- One of two blades on a drone's lifting rotor that turns anticlockwise, seen from above.
- Datum: the blade's pivot, 30 mm from the rotor shaft.
- Pivot: a bronze bush, 10 mm outside and 8 mm long, pressed into the blade.
- Root: runs between two 16 mm washers that stand 8 mm apart.
- Hub boss: its face is 15.5 mm from the pivot, toward the shaft, and 28 mm wide. The blade must fold back 88° either way.
- Tip: 381 mm from the shaft.
- Lift per blade: 34 N at 3,000 rpm, 67 N at 4,200 rpm.
- Torque for the pair: 2.5 N·m in hover, 5.5 N·m at most.
- Rain, sun, pesticide; 0 to 40 °C.
- 1,500 a year.

A twisted shape, 1,500 times a year, pays for a mould. PA6 with 30 % glass gives the stiffness at a price that suits a part that gets broken.

The root is a disc 28 mm across and 8 mm thick, which clears the boss by 1.5 mm as it folds. From it the shank flows without a step into an aerofoil with 4 % camber. The chord is widest, 71 mm (69 mm seen from above), at 127 mm from the pivot. Pitch falls from 19° near the root to 5° at the tip, because the tip moves faster.

The thick root would sink as it cools, so it is cored from below with narrow flutes and pockets under a 3 mm skin. At an estimated 78 g the blade pulls 2.6 kN at 4,200 rpm. Over about 120 mm² beside the bush that averages 22 MPa; the peak at the bore is higher and needs a spin test.

The model, in CadQuery:

```python
"""Blade CCW."""

import math
import cadquery as cq


def tan(angle):
    return math.tan(math.radians(angle))


PROP_R = 381
BLADE_PIVOT = 30
HUB_W = 28
BLADE_ROOT_T = 8
BLADE_NECK = 22
BLADE_DRAFT = 2
BLADE_HOLE = 9.9
BLADE_ROWS = [(BLADE_NECK, HUB_W, BLADE_ROOT_T, 0, BLADE_ROOT_T, 0),  # the root's own section, so that the shank flows from it with no step
              (43, 34, 6.4, 9, 3.4, 2), (71, 54, 5.2, 19, 1.2, 4), (99, 66, 4.8, 18, 1, 4), (127, 69, 4.8, 15, 1, 4), (155, 67, 4.6, 12.5, 1, 4), (183, 63, 4.3, 10.5, 1, 4),
              (211, 58, 3.9, 9, 1, 4), (239, 53, 3.5, 8, 1, 4), (267, 47, 3, 7, 1, 4), (295, 41, 2.5, 6, 1, 4), (323, 32, 2, 5.5, 1, 4), (PROP_R - BLADE_PIVOT, 16, 1.5, 5, 1, 3)]
BLADE_SKIN, FLUTE_W, FLUTE_FILLET, EYE_POCKET_R, EYE_POCKET_W, EYE_POCKET_ARC = 3, 4, 1, 10, 2.6, 40  # the root is cored from below
FLUTES = [((7, -8), (68, -5)), ((11, 0), (74, 4)), ((7, 8), (68, 12))]


def kidney(radius, width, arc, middle, height, taper):
    """A drafted slot along an arc about the z axis, with its middle at the given angle."""
    bottom, top = width / 2, width / 2 - height * tan(taper)

    def turned(inner, outer, angle, axis):
        return (
            cq.Workplane("XZ")
            .polyline([(radius - inner * bottom, 0), (radius + outer * bottom, 0), (radius + outer * top, height), (radius - inner * top, height)])
            .close()
            .revolve(angle, (axis, 0), (axis, 1))
        )

    start = turned(1, 0, 180, radius)
    end = turned(0, 1, 180, radius).rotate((0, 0, 0), (0, 0, 1), arc)
    return turned(1, 1, arc, 0).union(start).union(end).rotate((0, 0, 0), (0, 0, 1), middle - arc / 2)


SWELL = {0: 0, 0.08: 0.55, 0.32: 1, 0.65: 0.72, 1: 0}  # thickness along the chord


def blade_line(row, hand, side):
    """The upper skin (side = 1), the mean line (0) or the lower skin (-1) of a section, from the leading edge, which is the high one."""
    station, chord, thickness, pitch, edge, camber = row
    heights = [chord * ((0.5 - u) * tan(pitch) + camber / 25 * u * (1 - u)) + side * (edge + (thickness - edge) * swell) / 2 for u, swell in SWELL.items()]
    width = chord - abs(side) * edge * tan(BLADE_DRAFT)
    return cq.Edge.makeSpline([cq.Vector(station, hand * width * (0.5 - u), z) for u, z in zip(SWELL, heights)], parameters=list(SWELL))


def aerofoil(row, hand):
    over, mean, under = (blade_line(row, hand, side) for side in (1, 0, -1))
    return cq.Wire.assembleEdges([
        over,
        cq.Edge.makeLine(over.endPoint(), mean.endPoint()),
        cq.Edge.makeLine(mean.endPoint(), under.endPoint()),
        under,
        cq.Edge.makeLine(under.startPoint(), mean.startPoint()),
        cq.Edge.makeLine(mean.startPoint(), over.startPoint()),
    ])


def solid_blade(hand):
    """hand: 1 turns anticlockwise, seen from above."""
    root = (
        cq.Workplane("XY")
        .moveTo(0, HUB_W / 2)
        .threePointArc((-HUB_W / 2, 0), (0, -HUB_W / 2))
        .lineTo(2 * BLADE_NECK, -HUB_W / 2)
        .lineTo(2 * BLADE_NECK, HUB_W / 2)
        .close()
        .extrude(BLADE_ROOT_T / 2, taper=BLADE_DRAFT)
        .mirror("XY", union=True)
    )
    beyond_neck = cq.Workplane("XY", origin=(BLADE_NECK, 0, 0)).box(2 * BLADE_NECK, 2 * HUB_W, 2 * BLADE_ROOT_T, centered=(False, True, True))
    return root.cut(beyond_neck).union(cq.Solid.makeLoft([aerofoil(row, hand) for row in BLADE_ROWS]))


hand = 1

solid = solid_blade(hand)

cores = cq.Workplane("XY", origin=(0, 0, -BLADE_ROOT_T))
for (x0, y0), (x1, y1) in FLUTES:
    cores = cores.moveTo((x0 + x1) / 2, hand * (y0 + y1) / 2).slot2D(
        math.hypot(x1 - x0, y1 - y0) + FLUTE_W, FLUTE_W, math.degrees(math.atan2(hand * (y1 - y0), x1 - x0))
    )
cores = cores.extrude(2 * BLADE_ROOT_T, taper=1)
for middle in (108, 180, 252):
    pocket = kidney(EYE_POCKET_R, EYE_POCKET_W, EYE_POCKET_ARC, middle, 2 * BLADE_ROOT_T, 1)
    cores = cores.union(pocket.translate((0, 0, -BLADE_ROOT_T)))
cores = cores.intersect(solid.translate((0, 0, -BLADE_SKIN)))

# the floors' rims, without the seams across the flutes at the neck
cores = (
    cores.faces()
    .filter(lambda face: face.normalAt().z > 0.5)
    .edges()
    .filter(lambda edge: edge.BoundingBox().xlen > 0.1)
    .fillet(FLUTE_FILLET)
)

result = solid.cut(cores).cut(cq.Workplane("XY").cylinder(2 * BLADE_ROOT_T, BLADE_HOLE / 2))
```
